The link between a servo and a tail control surface on a light drone.
- It joins two bought ball links, whose ball centres are 141.4 mm apart with the surface at neutral.
- Each link has an M2 thread, 10 mm deep, that opens 14 mm from its ball's centre. The threads must also allow the length to be trimmed.
- A stalled servo pushes or pulls with up to 17 N.
- The path between the balls is straight and clear.
- It sits at the tail, where every gram must be balanced in the nose.
- Two in each aircraft, 100 a year.

Pushing decides the diameter, because a thin rod buckles before it crushes. For aluminium wire of 2 mm over 141.4 mm between the balls, the Euler load is π² x 69,000 x 0.785 / 141.4² = 27 N, against 17 N from the servo. At 1.5 mm it would be about 8 N and fail. Steel would be stiffer, but nearly three times as heavy at the tail.

Wire of 2 mm also takes the M2 thread directly on its ends, so no fittings are needed. The link mouths are 113.4 mm apart. A rod 127 mm long therefore enters each by 6.8 mm, which holds well and leaves 3.2 mm of thread for shortening. The ends are chamfered 0.3 mm to start the thread. The wire is cut to length and threaded; it needs no bends.

The model, in FreeCAD:

```python
"""Ruddervator pushrod."""

import FreeCAD as App
import Part
from FreeCAD import Vector

HORN_W = 5
HORN_HOLE_H = 19.4
ROD_D = 2
ROD_CHAMFER = 0.3
ROD_ENGAGED = 7
BALL_L = 5
LINK_L = 14
SPLINE_TOP = 30
ARM_L = 14
ARM_TOP = 31
RUDDER_S, RUDDER_Y, RUDDER_SWEEP = (50.5, 181), 665, 3.5
RUDDER_HORN, RUDDER_SEAT = (17.8, 12), 3.6  # along and behind the hinge; off the panel's middle plane
TAIL_SERVO_SPLINE = (41.5, 537.5)


def about(middle, size):
    return middle - size / 2, middle + size / 2


def place(x, y, z, rotation=App.Rotation()):
    return App.Placement(Vector(x, y, z), rotation)


SWEEP = App.Rotation(Vector(0, 0, 1), RUDDER_SWEEP)
RUDDER_HINGE = place(RUDDER_S[0], RUDDER_Y, 0, SWEEP)
UPRIGHT = App.Rotation(Vector(0, 0, 1), Vector(0, -1, 0), Vector(1, 0, 0), "ZXY")
RUDDER_HORN_SEAT = RUDDER_HINGE * place(*RUDDER_HORN, RUDDER_SEAT, UPRIGHT)
RUDDER_ARM = place(*TAIL_SERVO_SPLINE, 0, SWEEP) * place(-SPLINE_TOP, 0, 0, UPRIGHT)
ARM_BALL = Vector(ARM_L, 0, ARM_TOP + BALL_L / 2)
RUDDER_BALL = Vector(HORN_HOLE_H, 0, -(HORN_W + BALL_L) / 2)


def linkage(arm, ball):
    """The distance between the balls."""
    return (ball - arm.multVec(ARM_BALL)).Length


RUDDER_SPAN = linkage(RUDDER_ARM, RUDDER_HORN_SEAT.multVec(RUDDER_BALL))


def rod_ends(span):
    return about(span / 2, round(span - 2 * (LINK_L - ROD_ENGAGED)))


x0, x1 = rod_ends(RUDDER_SPAN)

piece = Part.makeCylinder(ROD_D / 2, x1 - x0, Vector(x0, 0, 0), Vector(1, 0, 0))
rims = [e for e in piece.Edges if isinstance(e.Curve, Part.Circle)]
piece = piece.makeChamfer(ROD_CHAMFER, rims)

result = piece
Part.show(result)
```
